- Holds 40 litres of crop spray under a drone; 1,000 a year.
- Datum: ground, middle of the drone; y to the tail, z up.
- Hangs on two 12 mm rods along x, at y = ±138, z = 568. The body's underside is at z = 592.
- Legs at y = ±138 lean in on both sides: their inner faces are 632 mm apart at z = 23 and 306 mm at z = 568.
- A pump unit hangs from the tank's underside in the middle, in a slot along x, 130 mm high. The slot is 56 mm wide at its top and 90 mm wide from 20 mm down. It needs two suction outlets with 18 mm holes, reached from below.
- Weld-on necks: a filler at the front, foot 110 mm, mouth 92 mm; one 72 mm mouth at each lowest point. An 18 mm port takes a level sensor, which may stand into the slot at x = 0, where the pump unit leaves a gap.
- One 12 mm hose crosses from side to side under the body.
- Full thrust almost doubles the liquid's weight, to 780 N.
- Crop chemicals, sun.

The pump slot splits the tank into two lobes joined over a saddle at z = 360. Such a closed hollow shape suits rotational moulding, in UV-stabilised HDPE with a 3 mm wall, which also welds well to the necks. The mould opens to the sides, and mouths and ports are cut afterwards. It holds 43 litres.

A spine along the top, 110 mm wide and 366 mm long, carries the load. Both rods pass through it in moulded tunnels, so the wall stays closed round them. The moulding's shrinkage varies by about 1%, or 3 mm between the rods, and 20 °C of warming adds 0.8 mm. Two round tunnels of 12.6 mm would have only 0.6 mm of play, and the second rod might not go in. So only the front tunnel is round, and holds the tank fore and aft. The rear one is a slot, 12.6 mm high and 20 mm long in y, which gives its rod 4 mm either way. The spine widens by 8 mm a side at both tunnels, and its ends are rounded by 30 mm to spread the pull into the lobes' roofs. I expect about 11 MPa there at full thrust, still to be tested. A third tunnel passes the hose.

The lobes narrow upward with the legs. Each falls to a round boss with a flat seat for its neck. The filler's boss leans forward by 25°, where it can be reached. Both outlets sit in the saddle's roof, open to drill and welder from below. From each, a 12 mm hose inside the tank leads to one lobe's lowest point; without it, all that lies below the saddle would stay in the tank.

The model, in FreeCAD:

```python
"""Tank."""

import math
import FreeCAD as App
import Part
from FreeCAD import Vector

LEG_Y = 138
HANGER_Z = 568
HANGER_D = 12
HANGER_SLOT = 20  # length of the rear rod's tunnel in y: shrinkage and warmth shift it by up to 3.8
TANK_WALL, SPINE_W, SPINE_L, SPINE_TOP, SPINE_PAD, SPINE_PAD_W, SADDLE_Z = 3, 110, 366, 588, 8, 65, 360
SPINE_END_R, SPINE_STEP_R = 30, 10  # the spine's round ends spread the hanging load into the lobes' roofs
FILLER_TOP = (0, -272, 543)
FILLER_TILT = 25
FILLER_D = 110
FILLER_MOUTH = 92
FILLER_BOSS, BOSS_EDGE = 124, 6  # its flat, 112 across, takes the whole foot of the neck
FILLER_SEAT = -25
SUMP_BOSS = 106
SUMP_Y = 131
SUMP_SHOULDER = 218.4
SUMP_MOUTH = 72
OUTLET_X = 88
OUTLET_Y = 14
OUTLET_D = 18
SENSOR_SEAT = (0, -49, 252)
SENSOR_TILT = 45
SENSOR_BOSS = 40
CROSSING_Y, CROSSING_D = -18, 14  # a tunnel takes the right-hand hose through the spine


def both_sides(half):
    """An outline from its right half."""
    return [*half, *((-x, y) for x, y in reversed(half))]


def rod(start, way, d, length):
    return Part.makeCylinder(d / 2, length, Vector(*start), Vector(*way))


def placed(shape, placement):
    return shape.transformed(placement.toMatrix())


FILLER = App.Placement(Vector(*FILLER_TOP), App.Rotation(Vector(1, 0, 0), FILLER_TILT))
OUTLETS = [App.Placement(Vector(OUTLET_X, s * OUTLET_Y, SADDLE_Z), App.Rotation()) for s in (1, -1)]  # z points into the tank
SENSOR_PORT = App.Placement(Vector(*SENSOR_SEAT), App.Rotation(Vector(1, 0, 0), SENSOR_TILT))
TANK_LOBE = [  # top edge, shoulder, waist, chine, bottom edge, bottom centre; the rear lobe mirrors it
    [(100, -264, 476), (166, -264, 476), (204, -273, 368), (198, -276, 332), (160, -278, 308), (0, -278, 308)],
    [(100, -185, 546), (163, -190, 494), (208, -195, 366), (202, -195, 322), (148, -200, 240), (0, -205, 226)],
    [(106, -110, 555), (163, -112, 498), (208, -114, 366), (202, -114, 322), (144, -95, 240), (0, -68, 226)],
    [(100, -50, 555), (138, -62, 505), (172, -64, 410), (170, -62, 376), (130, -52, SADDLE_Z), (0, -42, SADDLE_Z)]]
TANK_ALONG, TANK_ACROSS = (0.24, 0.3, 0.22, 0.2), ((0.15, 0.4), 0.25, 0.2, 0.4, 0.22, 0.4)


def blended(points, shares, closed):
    """A polyline with each corner eased: its control points, and which of them make each straight or blend."""
    net, spans, last = [], [], len(points) - 1
    for k, (p, share) in enumerate(zip(points, shares)):
        if net:
            spans.append((len(net) - 1, len(net)))
        if closed or 0 < k < last:
            spans.append((len(net), len(net) + 1, len(net) + 2))
            before, after = share if isinstance(share, tuple) else (share, share)
            net += [p + (points[k - 1] - p) * before, p, p + (points[(k + 1) % len(points)] - p) * after]
        else:
            net.append(p)
    return net, spans + [(len(net) - 1, 0)] * closed


def bezier_edge(poles):
    curve = Part.BezierCurve()
    curve.setPoles(list(poles))
    return curve.toShape()


def bezier_face(poles):
    """A Bezier patch, or a plane face where the patch is level."""
    heights = [p.z for row in poles for p in row]
    if max(heights) - min(heights) < 1e-6:
        sides = [poles[0], [row[-1] for row in poles], poles[-1][::-1], [row[0] for row in reversed(poles)]]
        return Part.Face(Part.Wire([bezier_edge(side) for side in sides]))
    surface = Part.BezierSurface()
    surface.increase(len(poles) - 1, len(poles[0]) - 1)
    for u, row in enumerate(poles, 1):
        for v, p in enumerate(row, 1):
            surface.setPole(u, v, p)
    return surface.toShape()


def skin(cage, across, along, wall=0.0):
    """A smooth solid over a cage, mirrored about x = 0 and shut by two flat ends; with wall, the room inside."""
    mirrored = [k for k in reversed(range(len(across))) if cage[0][k][0]]
    rings = [[*(Vector(*p) for p in row), *(Vector(-row[k][0], *row[k][1:]) for k in mirrored)] for row in cage]
    shares = [*across, *(across[k][::-1] if isinstance(across[k], tuple) else across[k] for k in mirrored)]
    ends = [[(p + sum(ring, Vector()) / len(ring)) / 2 for p in ring] for ring in (rings[0], rings[-1])]
    eased = [blended(ring, shares, True) for ring in (ends[0], *rings, ends[1])]
    lines = [blended([ring[j] for ring, _ in eased], (0, *along, 0), False) for j in range(len(eased[0][0]))]
    net = [line for line, _ in lines]
    if wall:
        def inward(j, i):
            p = net[j][i]
            sideways = (net[(j + 1) % len(net)][i] - p, p - net[j - 1][i])
            lengthways = [net[j][k + 1] - net[j][k] for k in (i - 1, i) if 0 <= k < len(net[j]) - 1]
            normals = [a.cross(b).normalize() for a in sideways for b in lengthways]
            mean = sum(normals, Vector()) / len(normals)
            return mean * (wall / mean.dot(mean))
        sense = math.copysign(1, inward(0, 0).y * wall)
        net = [[p + inward(j, i) * sense for i, p in enumerate(line)] for j, line in enumerate(net)]
    # the first and last strips lie in the flat ends
    faces = [bezier_face([[net[j][i] for i in strip] for j in span]) for span in eased[0][1] for strip in lines[0][1][1:-1]]
    faces += [Part.Face(Part.Wire([bezier_edge(net[j][i] for j in span) for span in eased[0][1]])) for i in (1, -2)]
    sewn = Part.makeCompound(faces)
    sewn.sewShape()
    return Part.Solid(sewn.Shells[0].removeSplitter())


def tank_skin(wall=0.0):
    rear = [[(x, -y, z) for x, y, z in row] for row in TANK_LOBE[::-1]]
    return skin(TANK_LOBE + rear, TANK_ACROSS, TANK_ALONG + TANK_ALONG[::-1], wall)


def tank_boss(radius, seat, corner, flank):
    """A round boss with a flat seat for a neck."""
    rise = math.copysign(corner, flank[0][1] - seat)
    k = 1 - math.sqrt(0.5)
    start = Vector(radius - corner, 0, seat)
    middle = Vector(radius - corner * k, 0, seat + rise * k)
    end = Vector(radius, 0, seat + rise)
    sides = Part.makePolygon([end, *(Vector(x, 0, z) for x, z in flank), Vector(0, 0, flank[-1][1]), Vector(0, 0, seat), start])
    section = Part.Face(Part.Wire([*sides.Edges, Part.Arc(start, middle, end).toShape()]))
    return section.revolve(Vector(0, 0, 0), Vector(0, 0, 1), 360)


def new_edges(shape, tools):
    """The edges where the tools, just joined or cut, meet the rest of the shape."""
    faces = Part.makeCompound([f for tool in tools for f in tool.Faces])
    edges = Part.makeCompound([e for tool in tools for e in tool.Edges])
    found = []
    for e in shape.Edges:
        middle = Part.Vertex(e.valueAt((e.FirstParameter + e.LastParameter) / 2))
        if middle.distToShape(faces)[0] < 0.01 and middle.distToShape(edges)[0] > 0.01:
            found.append(e)
    return found


def new_circles(shape, tools):
    return [e for e in new_edges(shape, tools) if isinstance(e.Curve, Part.Circle)]


def tank_spine(depth):
    """The spine, which widens round the hanger rods."""
    x, shift = SPINE_W / 2 - depth, depth * math.tan(math.radians(22.5))
    ends = [(x + SPINE_PAD, SPINE_L / 2 - depth), (x + SPINE_PAD, SPINE_L / 2 - SPINE_PAD_W + shift), (x, SPINE_L / 2 - SPINE_PAD_W - SPINE_PAD + shift)]
    top = SPINE_TOP - depth
    outline = [Vector(px, py, top) for px, py in both_sides([*((px, -py) for px, py in ends), *ends[::-1]])]
    spine = Part.Face(Part.makePolygon([*outline, outline[0]])).extrude(Vector(0, 0, -62))
    for (px, py), r in zip(ends, (SPINE_END_R - depth, SPINE_STEP_R - depth, SPINE_STEP_R + depth)):
        spine = spine.makeFillet(r, [e for e in spine.Edges if abs(abs(e.CenterOfMass.x) - px) < 0.01 and abs(abs(e.CenterOfMass.y) - py) < 0.01])
    return spine.makeFillet(8 - depth, [e for e in spine.Edges if e.CenterOfMass.z > top - 0.01])


def tank_form(depth):
    """The closed tank as it leaves the mould, so far under its outer face."""
    spine = tank_spine(depth)
    filler = tank_boss(FILLER_BOSS / 2 - depth, FILLER_SEAT - depth, BOSS_EDGE - depth, [(FILLER_BOSS / 2 - depth, -34), (FILLER_D / 2 - 21 - depth, -112)])
    filler = placed(filler, FILLER * App.Placement(Vector(), App.Rotation(Vector(0, 0, 1), 90)))
    sump = tank_boss(SUMP_BOSS / 2 - depth, SUMP_SHOULDER + depth, BOSS_EDGE - depth, [(SUMP_BOSS / 2 - depth, 275)])

    tools = [spine, filler, *(sump.translated(Vector(0, y, 0)) for y in (-SUMP_Y, SUMP_Y))]
    part = tank_skin(depth).fuse(tools)
    part = part.makeFillet(5 + depth, new_edges(part, tools))

    sensor = placed(tank_boss(SENSOR_BOSS / 2 - depth, depth, 6.5 - depth, [(SENSOR_BOSS / 2 - depth, 70)]), SENSOR_PORT)
    part = part.fuse(sensor)
    part = part.makeFillet(3 + depth, new_edges(part, [sensor]))

    rods = [rod((-70, y, HANGER_Z), (1, 0, 0), d + 2 * depth, 140) for y, d in ((-LEG_Y, HANGER_D + 0.6), (CROSSING_Y, CROSSING_D))]
    part = part.cut(rods)
    part = part.makeFillet(5.5 - depth, new_circles(part, rods))

    # the rear rod's slot
    r, half = (HANGER_D + 0.6) / 2 + depth, (HANGER_SLOT - HANGER_D - 0.6) / 2
    centre = Vector(-70, LEG_Y, HANGER_Z)
    a, b = centre + Vector(0, -half, -r), centre + Vector(0, half, -r)
    c, d = centre + Vector(0, half, r), centre + Vector(0, -half, r)
    outline = Part.Wire([
        Part.LineSegment(a, b).toShape(),
        Part.Arc(b, centre + Vector(0, half + r, 0), c).toShape(),
        Part.LineSegment(c, d).toShape(),
        Part.Arc(d, centre + Vector(0, -half - r, 0), a).toShape()])
    slot = Part.Face(outline).extrude(Vector(140, 0, 0))
    part = part.cut(slot)
    return part.makeFillet(4 - depth, new_circles(part, [slot]))


def make_tank():
    mouths = [placed(rod((0, 0, FILLER_SEAT + 1), (0, 0, -1), FILLER_MOUTH, 6), FILLER), *(rod((0, y, SUMP_SHOULDER - 1), (0, 0, 1), SUMP_MOUTH, 6) for y in (-SUMP_Y, SUMP_Y))]
    ports = [placed(rod((0, 0, -1), (0, 0, 1), OUTLET_D, 6), port) for port in (*OUTLETS, SENSOR_PORT)]
    return tank_form(0).cut([tank_form(TANK_WALL), *mouths, *ports])


result = make_tank()
Part.show(result)
```
